At the tail of a racing quadcopter, something has to hold the video antenna and keep tugs on the battery leads away from their solder joints. Measure z from the top plate's underside and y from the craft's centre. Two hexagonal posts, 4.5 mm across flats and 20 mm long, hang below the plate at (±11, 53). The plate is 1.5 mm thick and ends at y = 61.3. The antenna's stalk, 3 mm thick, rises rearward at 35 degrees through y = 61, z = −2.8. A capacitor 8 mm across stands at y = 52.5 and reaches up to z = −4.2. Two 3.5 mm leads pass below to the rear, with a 2.5 mm wide cable tie to hold them; a loose pack pulls with about 8 N. The antenna must survive being landed on. Quantity: 1,000 a year.

An antenna that is landed on should fold and come back, so the mount is soft TPU. The same stretch holds it in place without screws. Its two sleeves have 4.4 mm round bores and go over hexagons that measure 5.2 mm across corners. The sleeves are 9 mm tall with walls of about 1.7 mm.

Two arms run back from them in a V, behind the capacitor, to a block on the centreline. A horn on the block rises 4.5 mm past the plate's end and lengthens the grip on the stalk. The stalk's hole is 2.7 mm for a 3 mm stalk. It slopes at 35 degrees across the mould's opening direction, so it is drilled after moulding and the mould needs no slide.

At the rear a 2.5 mm thick tab takes the tie and leads. It widens from 7.2 to 10 mm behind the tie, so a backward pull cannot slip the tie off. Sleeves, arms and block taper by 0.7 degrees for release.

The model, in FreeCAD:

```python
"""Tail mount."""

import math

import FreeCAD as App
import Part
from FreeCAD import Vector

MAIN_T = 2
LONG_POST = 26
Z_LOWER = 4                                  # the craft stands on its four bolt heads
Z_ARM = Z_LOWER + MAIN_T
Z_TOP = Z_ARM + LONG_POST
POST_X, TAIL_Y = 11, 53
TAIL_POSTS = [(POST_X, TAIL_Y), (-POST_X, TAIL_Y)]
TAIL_H, SLEEVE_D, SLEEVE_BORE, TAIL_DRAFT = 9, 7.8, 4.4, 0.7
Z_TAIL = Z_TOP - TAIL_H
TAIL_OUTLINE = [(2.5, 60.5, 1), (9.5, 53.5, 0), (12.5, 54.5, 0), (4, 63.4, 2), (4, 67, 1)]
HORN_FOOT, HORN_TOP, HORN_H = [(3.6, 61.7, 1), (3.6, 66.7, 1)], [(3, 62.2, 1), (3, 66.4, 1)], 4.5
TIE_TAB_T = 2.5
TIE_TAB = [(3.6, 65, 0), (3.6, 70.6, 0.3), (5, 70.6, 0.5), (5, 72.6, 1)]
ANTENNA_Y, ANTENNA_Z, ANTENNA_RISE = 61, 29.2, 35                         # the stalk's foot, and its angle over the level
STALK_BORE = 2.7
STALK_L = 24

UP = Vector(0, 0, 1)


def polar(angle):
    return Vector(math.cos(math.radians(angle)), math.sin(math.radians(angle)), 0)


def heading(a, b):
    return math.degrees(math.atan2(b[1] - a[1], b[0] - a[0]))


def wrap(angle):
    return (angle + 180) % 360 - 180


def rounded(corners):
    """The turns of a counterclockwise outline through corners (x, y, radius).

    A turn is (centre, radius, angle of the outward normal at its start, sweep);
    the radius is negative in an inside corner.
    """
    turns = []
    for i, (x, y, radius) in enumerate(corners):
        start = heading(corners[i - 1], corners[i]) - 90
        end = heading(corners[i], corners[(i + 1) % len(corners)]) - 90
        sweep = wrap(end - start)
        r = math.copysign(radius, sweep)
        n1, n2 = polar(start), polar(end)
        centre = Vector(x, y, 0) - (n1 + n2) * (r / (1 + n1.dot(n2)))
        turns.append((centre, r, start, sweep))
    return turns


def other_side(corners):
    return [(-x, y, r) for x, y, r in corners]


def whole(half):
    return half + other_side([c for c in half[::-1] if c[0]])


def both_sides(half):
    return rounded(whole(half))


def turn_point(turn, part, z=0, inset=0):
    """The point at a fraction of a turn, on the outline moved in by inset."""
    centre, r, start, sweep = turn
    return centre + polar(start + part * sweep) * (r - inset) + UP * z


def outline(turns, z=0, inset=0):
    edges = []
    for turn, following in zip(turns, turns[1:] + turns[:1]):
        a, b, c = [turn_point(turn, part, z, inset) for part in (0, 0.5, 1)]
        if abs(turn[1] - inset) > 1e-6:
            edges.append(Part.Arc(a, b, c).toShape())
        d = turn_point(following, 0, z, inset)
        if c.distanceToPoint(d) > 1e-6:
            edges.append(Part.LineSegment(c, d).toShape())
    return Part.Wire(edges)


def drafted(turns, height, draft):
    """A solid on the outline, its walls leaning in; sharp inside corners open into cones."""
    inset = height * math.tan(math.radians(draft))
    faces = [Part.Face(outline(turns)), Part.Face(outline(turns, height, inset))]
    for turn, following in zip(turns, turns[1:] + turns[:1]):
        line = Part.LineSegment(turn_point(turn, 0), turn_point(turn, 0, height, inset)).toShape()
        faces.append(line.revolve(turn[0], UP, turn[3]))
        a, b = turn_point(turn, 1), turn_point(following, 0)
        if a.distanceToPoint(b) > 1e-6:
            c, d = turn_point(following, 0, height, inset), turn_point(turn, 1, height, inset)
            faces.append(Part.Face(Part.makePolygon([a, b, c, d, a])))
    return Part.makeSolid(Part.makeShell(faces))


def sleeve_crossing(outer, inner, post):
    """Where the line from outer to inner enters the sleeve around post."""
    start = Vector(inner[0], inner[1], 0)
    along = Vector(outer[0], outer[1], 0) - start
    along.normalize()
    w = start - post
    b = w.dot(along)
    return start + along * (math.sqrt(b * b - w.dot(w) + (SLEEVE_D / 2) ** 2) - b)


def tail_turns():
    """The tail outline, with a sleeve at the end of each arm."""
    corners = whole(TAIL_OUTLINE)
    turns = rounded(corners)
    for i, (x, y) in ((7, TAIL_POSTS[1]), (1, TAIL_POSTS[0])):
        post = Vector(x, y, 0)
        a, b, c, d = corners[i - 1:i + 3]
        p, q = sleeve_crossing(a, b, post), sleeve_crossing(d, c, post)
        arm_in, arm_out = heading(a, b) - 90, heading(c, d) - 90
        start, end = heading(post, p), heading(post, q)
        turns[i:i + 2] = [
            (p, 0, arm_in, wrap(start - arm_in)),
            (post, SLEEVE_D / 2, start, (end - start) % 360),
            (q, 0, end, wrap(arm_out - end)),
        ]
    return turns


def tail_mount_blank():
    """As moulded. z = 0 is the flat underside."""
    mount = drafted(tail_turns(), TAIL_H, TAIL_DRAFT)
    horn = Part.makeLoft([outline(both_sides(HORN_FOOT), TAIL_H),
                          outline(both_sides(HORN_TOP), TAIL_H + HORN_H)], True, True)
    tie_tab = Part.Face(outline(both_sides(TIE_TAB))).extrude(UP * TIE_TAB_T)
    mount = mount.fuse(horn).fuse(tie_tab).removeSplitter()
    for x, y in TAIL_POSTS:
        mount = mount.cut(Part.makeCylinder(SLEEVE_BORE / 2, TAIL_H + 2, Vector(x, y, -1)))
    return mount


antenna_foot = Vector(0, ANTENNA_Y, ANTENNA_Z - Z_TAIL)
antenna_axis = Vector(0, math.cos(math.radians(ANTENNA_RISE)), math.sin(math.radians(ANTENNA_RISE)))
stalk = Part.makeCylinder(STALK_BORE / 2, STALK_L, antenna_foot - antenna_axis * (STALK_L / 2), antenna_axis)

result = tail_mount_blank().cut(stalk).removeSplitter()
Part.show(result)
```
